The driven gear of a toy car sits on a plain 2 mm steel axle, 15 mm above the ground, and must clear the ground by 1.5 mm. Datum: the right face of its teeth; z runs left along the axle.

Its partner is a nylon pinion with 17 teeth, module 0.5, 20°, profile shift +0.5, thinned by 0.04 mm, covering z = -1.8 to 4.2. The ratio is 3:1. Centres are drawn at 17.15 mm, settle to 17.01 and may close to 16.7.

A pupil holds the gear against the edge of a wooden plate and pushes the axle through from the left. In running the edge lies at z = -1.1, with 0.6 mm of side play, and it spans 1.5 to 4.5 mm above the axle's centre. The wood there is thin: keep the push under 30 N. The drive gives 2.2 N mm. Teeth mustn't touch the wood. 20,000 a year.

Three times 17 is 51 teeth. With a profile shift of -0.5 the gear is 26 mm across and clears the ground by 2.0 mm. Deep roots and teeth thinned by 0.18 mm let it run when the centres close up. I mould it in acetal, which runs dry against nylon.

The 6 mm hub reaches 3 mm above the axle's centre, so it overlaps the wooden edge by 1.5 mm. Its short end stands 0.5 mm out of the teeth, which keeps them off the wood and leaves exactly the 0.6 mm of side play. The long end reaches z = 6 and guides the axle, so that the gear goes on square.

The bore is 2.1 mm, with four crush ribs at the far end, 1.9 mm between crests. They are only 1.5 mm long, to keep the push low: about 27 N by estimate, still to be tested.

The teeth are 3 mm wide on a 1.5 mm web, which saves material and cools evenly.

CAD program (build123d, mm):

```python
"""Axle gear."""

from math import acos, cos, degrees, hypot, pi, radians, sin, tan
from build123d import *

BORE = 2.1  # wheels, gear and pinion slide on their 2 mm shafts as far as the crush ribs
CRUSH_RIBS, CRUSH_W, CRUSH_L = 4, 0.2, 3  # they yield under a hand's push, which spares the hub
GEAR_CRUSH_L = 1.5  # shorter, as the thin wooden edge takes the push
CRUSH_D = 1.9  # between the ribs' crests
BORE_LEAD = 0.3
MODULE, PRESSURE_ANGLE = 0.5, 20
GEAR_TEETH = 51
SHIFT = 0.5  # plus on the pinion, minus on the gear, which keeps it 2 mm off the ground
GEAR_THIN = 0.18
DEDENDUM = 1.65  # in modules, deep so that the gear still runs when the centres close up
ROOT_R = 0.15
GEAR_W, GEAR_WEB, GEAR_RIM_D, GEAR_HUB_D, GEAR_HUB_L = 3, 1.5, 20.5, 6, 6
GEAR_BOSS_H = 0.5  # the hub's short end, which keeps the teeth off the wooden edge
DRAFT = 1
BLEND_R = 0.5  # inside corners of the mouldings
UP = (Align.CENTER, Align.CENTER, Align.MIN)
DOWN = (Align.CENTER, Align.CENTER, Align.MAX)


def polar(r, angle):
    return r * cos(radians(angle)), r * sin(radians(angle))


def teeth_sketch(teeth, shift, thin):
    """An involute spur wheel with one tooth on +x; its flanks are radial under the base circle."""
    pitch, alpha = MODULE * teeth / 2, radians(PRESSURE_ANGLE)
    base, tip, root = pitch * cos(alpha), pitch + MODULE * (1 + shift), pitch - MODULE * (DEDENDUM - shift)
    thick = MODULE * (pi / 2 + 2 * shift * tan(alpha)) - thin

    def half_angle(r):
        roll = acos(min(base / r, 1))
        return degrees(thick / (2 * pitch) + tan(alpha) - alpha - tan(roll) + roll)

    flank = [base + (tip - base) * (k / 4) ** 2 for k in range(5)]
    step = 360 / teeth
    with BuildSketch() as wheel:
        with BuildLine():
            for middle in (k * step for k in range(teeth)):
                rising = [polar(r, middle - half_angle(r)) for r in flank]
                falling = [polar(r, middle + half_angle(r)) for r in reversed(flank)]
                front, back = (polar(root, middle + way * half_angle(root)) for way in (-1, 1))
                Line(front, rising[0])
                Spline(*rising)
                ThreePointArc(rising[-1], polar(tip, middle), falling[0])
                Spline(*falling)
                Line(falling[-1], back)
                ThreePointArc(back, polar(root, middle + step / 2), polar(root, middle + step - half_angle(root)))
        make_face()
        fillet([v for v in wheel.vertices() if hypot(v.X, v.Y) < root + 0.01], ROOT_R)
    return wheel.sketch


def circles(part, d, z):
    """The part's round edges of this diameter at this height."""
    return [e for e in part.edges().filter_by(GeomType.CIRCLE) if abs(2 * e.radius - d) < 1e-3 and abs(e.arc_center.Z - z) < 1e-3]


def ribbed_bore(depth, rib_length=CRUSH_L):
    """The room for a 2 mm shaft, from its mouth at z = 0: a lead-in, a plain guide, and crush ribs at the far end."""
    with BuildPart() as bore:
        Cone(BORE / 2 + BORE_LEAD, BORE / 2, BORE_LEAD, align=UP)
        Cylinder(BORE / 2, depth, align=UP)
        with BuildSketch(Plane.XY.offset(depth)):
            with PolarLocations(BORE / 2, CRUSH_RIBS, 180 / CRUSH_RIBS):
                Rectangle(BORE / 2, CRUSH_W)
            Circle(CRUSH_D / 2, mode=Mode.SUBTRACT)
        extrude(amount=-rib_length, mode=Mode.SUBTRACT)
    return bore.part


teeth, bore = teeth_sketch(GEAR_TEETH, -SHIFT, GEAR_THIN), ribbed_bore(GEAR_HUB_L + GEAR_BOSS_H, GEAR_CRUSH_L)
recess = (GEAR_W - GEAR_WEB) / 2
with BuildPart() as gear:
    extrude(teeth, GEAR_W, dir=(0, 0, 1))
    with BuildSketch(Plane.XY.offset(GEAR_W), Plane.XY.reverse()):
        Circle(GEAR_RIM_D / 2)
        Circle(GEAR_HUB_D / 2, mode=Mode.SUBTRACT)
    extrude(amount=-recess, mode=Mode.SUBTRACT)
    with BuildSketch(Plane.XY.offset(GEAR_W)):
        Circle(GEAR_HUB_D / 2)
    extrude(amount=GEAR_HUB_L - GEAR_W, taper=DRAFT)
    Cylinder(GEAR_HUB_D / 2, GEAR_BOSS_H, align=DOWN)
    fillet([e for d in (GEAR_RIM_D, GEAR_HUB_D) for z in (recess, GEAR_W - recess) for e in circles(gear, d, z)], BLEND_R)
    with Locations(Location((0, 0, GEAR_HUB_L), (180, 0, 0))):
        add(bore, mode=Mode.SUBTRACT)  # the axle enters at the hub's long end

result = gear.part
```
